- One of two blades on a drone rotor that turns anticlockwise seen from above.
- Each blade lifts 0.3 N at 9,000 rpm in hover, and 0.73 N at 14,000 rpm.
- It swings freely on a pivot 5 mm from the shaft, so that it can be folded by hand.
- Datum: the bell's flat top, on the pivot's axis. A seat 3.8 mm across stands 0.6 mm high. On it sits a screw shoulder, 3.3 mm across and 3.1 mm long, under a 4.2 mm head.
- The next rotor's shaft is 125 mm away with an equal rotor, so the tip must stay within 62 mm of its own shaft.
- Owners replace blades after knocks.
- Our works cannot reliably form an edge thinner than 0.35 mm.
- Two million a year.

A broad, slow blade saves hover power, so the tip reaches 58.8 mm from the shaft and leaves 7 mm between the rotors. Glass-filled nylon keeps a section about 1 mm thick stiff, and moulding gives the twist for nothing.

The chord grows to about 15 mm a third of the way out and narrows to 5 mm at the tip. Pitch falls from about 17° to 8°, because the tip moves faster. The section is cambered, with a round nose; its trailing edge is 0.35 mm, as thin as we can fill.

Pull settles the root. About 0.85 g, centred 28 mm from the shaft, gives 0.00085 × 1,466² × 0.028 = 51 N at full speed. The hub is 5.9 mm across with a 3.46 mm hole. Its two walls give 2 × 1.22 × 2.8 = 6.8 mm², so 7.5 MPa.

The hub is 2.8 mm high under the screw's head, against a 3.1 mm shoulder. The blade stays free when the screw is tight.

The drone's two clockwise rotors take this blade's mirror image on the same seat and screw, and an owner who mixes them up gets a rotor that pushes down and tips the drone over at take-off. So a raised arrow on the top face, 12 mm from the pivot, 3 mm long and 0.2 mm high, points to the leading edge; the mirror image has it too. The arms' designer is asked for an arrow 4 mm long and 0.2 mm high on top of each arm, beside the motor, that shows which way the rotor turns. A blade is on the right rotor when both arrows point the same way round.

The model, in FreeCAD:

```python
"""CCW blade."""

import FreeCAD as App
import Part
from FreeCAD import Vector
from math import radians, tan

PLAY = 0.2
SEAM = 0.1
HUB_D = 5.9
HUB_HEIGHT = 4.6
SHOULDER_D = 3.3
SHOULDER_LENGTH = 3.1
BLADE_HEAD = 4.2
BLADE_BOSS = (3.8, 0.6)  # the shoulder's seat: 74 MPa of preload, and 45 more at its edge from the blade's 51 N
BLADE = [(1.6, (1.8, 3.1), (-1.8, 2.3), 1.8), (5, (3.1, 3.7), (-3.3, 1.7), 1.3), (11, (5.1, 4.4), (-7.1, 0.6), 1.15), (18, (5.8, 4.6), (-8.8, 0.4), 1.05),
         (28, (5.7, 4.6), (-8.2, 1.1), 1), (40, (5.2, 4.6), (-5.6, 2.4), 0.95), (49, (4.6, 4.4), (-2.9, 3.2), 0.9), (53.8, (3.7, 4.3), (-1.2, 3.6), 0.9)]
BLADE_NOSE, BLADE_CROWN = [(0.15, 0.42), (0.6, 0.8)], (0.3, 0.45)  # distance from the leading edge and thickness; shares of the chord at full thickness
BLADE_TAIL = [(1.3, 0.82), (0.65, 0.66), (0, 0.35)]  # distance from the trailing edge and thickness; a longer taper would not fill
ARROW = [(11.6, -1.5), (12.4, -1.5), (12.4, -0.2), (13.3, -0.2), (13.3, 0.2), (12.2, 1.5), (11.8, 1.5), (10.7, 0.2), (10.7, -0.2), (11.6, -0.2)]  # points to the leading edge; blunt, so that it fills
ARROW_HEIGHT = 0.2


def slope(angle):
    return tan(radians(angle))


def outline(points, z, inset=0):
    """A counterclockwise polygon of (x, y) at height z, with its edges moved in by inset."""
    corners = [Vector(x, y, z) for x, y in points]
    moved = []
    for k, corner in enumerate(corners):
        u = (corner - corners[k - 1]).normalize()
        v = (corners[(k + 1) % len(corners)] - corner).normalize()
        moved.append(corner + Vector(0, 0, 1).cross(u + v) * (inset / (1 + u.dot(v))))
    return Part.makePolygon(moved + moved[:1])


def pad(points, start, end, draft):
    """An outline extruded from start to end along z; it narrows on the way by the draft angle."""
    return Part.makeLoft([outline(points, start), outline(points, end, abs(end - start) * slope(draft))], True, True)


def camber(lead, trail):
    return (lead + trail) * 0.5 + Vector(0, 0, (lead - trail).Length * 0.045)


def blade_section(x, lead, trail, thick):
    """A cambered aerofoil with a round nose and a thin trailing edge."""
    lead, trail = Vector(x, *lead), Vector(x, *trail)
    middle = Part.Arc(lead, camber(lead, trail), trail)
    first, last = middle.FirstParameter, middle.LastParameter
    length = middle.length()
    rows = [*[(d / length, t) for d, t in BLADE_NOSE], *[(along, thick) for along in BLADE_CROWN], *[(1 - d / length, t) for d, t in BLADE_TAIL]]
    upper, lower = ([middle.value(first + along * (last - first)) + Vector(0, 0, side * t / 2) for along, t in rows] for side in (1, -1))
    steps = [along ** 0.5 for along, _ in rows]
    skin = Part.BSplineCurve()
    skin.interpolate(Points=[*upper[::-1], lead, *lower], Parameters=[*[1 - s for s in steps[::-1]], 1.0, *[1 + s for s in steps]])
    return Part.Wire([skin.toShape(), Part.LineSegment(lower[-1], upper[-1]).toShape()])


def make_hub():
    lower = Part.makeCone(HUB_D / 2 - 0.05, HUB_D / 2, 2.7)
    upper = Part.makeCone(HUB_D / 2, HUB_D / 2 - 0.04, HUB_HEIGHT - 2.7, Vector(0, 0, 2.7))
    hub = lower.fuse(upper)
    hub = hub.makeFillet(0.3, [e for e in hub.Edges if e.BoundBox.ZMin > HUB_HEIGHT - 0.01])
    return hub.rotated(Vector(0, 0, 0), Vector(0, 0, 1), 180)


def make_ccw_blade():
    blade = Part.makeLoft([blade_section(*row) for row in BLADE], True, False, False, 8)
    arrow = blade.translated(Vector(0, 0, ARROW_HEIGHT)).common(pad(ARROW, 2, 5, 1))  # the arrow follows the top face
    blade = blade.fuse(arrow).fuse(make_hub())
    head_depth = HUB_HEIGHT - BLADE_BOSS[1] - SHOULDER_LENGTH + PLAY
    blade = blade.cut(Part.makeCylinder(SHOULDER_D / 2 + 0.08, HUB_HEIGHT + 2, Vector(0, 0, -1)))
    blade = blade.cut(Part.makeCylinder(BLADE_HEAD / 2 + 0.1, head_depth + 1, Vector(0, 0, HUB_HEIGHT - head_depth)))
    blade = blade.cut(Part.makeCylinder((BLADE_BOSS[0] + 0.25) / 2, BLADE_BOSS[1] + SEAM + 1, Vector(0, 0, -1)))
    return blade.removeSplitter()


result = make_ccw_blade()
Part.show(result)
```
